Datum: the pivot's axis along x; y outward, z up (mm).

- Job: returns a derailleur's cage to the small ring when the cable is let go.
- Sits round a sleeve 7.5 across, between faces 11.8 apart.
- One end bears on the cage: a level surface 6.9 below the axis, which turns down in a bend starting 3.6 inward of it.
- The other bears on the link: a flat wall 7 outward of the axis, parallel to the link, reaching well above the pivot. Up from the pivot the link leans inward, 8° at the inner stop and 38° at the outer.
- Motion: the link turns 30° against the cage at each shift, winding the spring.
- Torque wanted: 530 to 760 N mm at the outer stop, and at least 200 N mm at the inner.
- Life: 50,000 shifts, in the wet.
- 50,000 a year.

The torque may not grow too much over 30°, so the spring needs a low rate and a good preload. In 11.8 mm of length I fit 5.2 turns of 1.8 mm spring steel at 1.85 mm pitch, about 11.5 mm over the wire. On a mean diameter of 10.2 mm, legs included, that gives about 10.6 N mm per degree.

The legs are formed 37° further open than they sit. Settling sideways on the sleeve takes back an estimated 10°. That leaves 27° × 10.6 = 290 N mm at the inner stop and 57° × 10.6 = 600 N mm at the outer.

If the coil stayed centred it would reach 710 N mm, about 1,430 MPa at the inside of the wire. That is high, so the spring is stress relieved and its life must be tested.

The legs are straight, 7.5 mm over the cage's bend and 12.6 mm up the link's wall. The coil's inside is 8.4 mm, 0.9 mm over the sleeve.

The model, in FreeCAD:

```python
"""Spring, drawn as it sits at the inner stop, not as it is formed.

z runs along the pivot's axis (the brief's x) from the middle of the cage leg's wire; x points 78.5 degrees below outward.
"""

from math import cos, radians, sin
import FreeCAD as App
import Part
from FreeCAD import Vector


def polar(radius, angle, about=(0, 0)):
    return about[0] + radius * cos(radians(angle)), about[1] + radius * sin(radians(angle))


WIRE_D = 1.8
COIL_R = 5.1
COIL_PITCH = 1.85
COIL_TURNS = 5
CAGE_LEG = 7.5
LINK_LEG = 12.6
LEG_ANGLES = (-78.5, 3.5)
WRAP = 360 * COIL_TURNS + LEG_ANGLES[1] - LEG_ANGLES[0]


def spring_path():
    height = COIL_PITCH * WRAP / 360
    coil = Part.makeHelix(COIL_PITCH, height, COIL_R)
    coil_end = polar(COIL_R, WRAP)
    link_end = polar(LINK_LEG, WRAP + 90, about=coil_end)
    cage_leg = Part.makeLine(Vector(COIL_R, -CAGE_LEG, 0), Vector(COIL_R, 0, 0))
    link_leg = Part.makeLine(Vector(*coil_end, height), Vector(*link_end, height))
    return Part.Wire([cage_leg, *coil.Edges, link_leg])


path = spring_path()
section = Part.Wire(Part.makeCircle(WIRE_D / 2, Vector(COIL_R, -CAGE_LEG, 0), Vector(0, -1, 0)))
result = path.makePipeShell([section], True, True, 0)
Part.show(result)
```
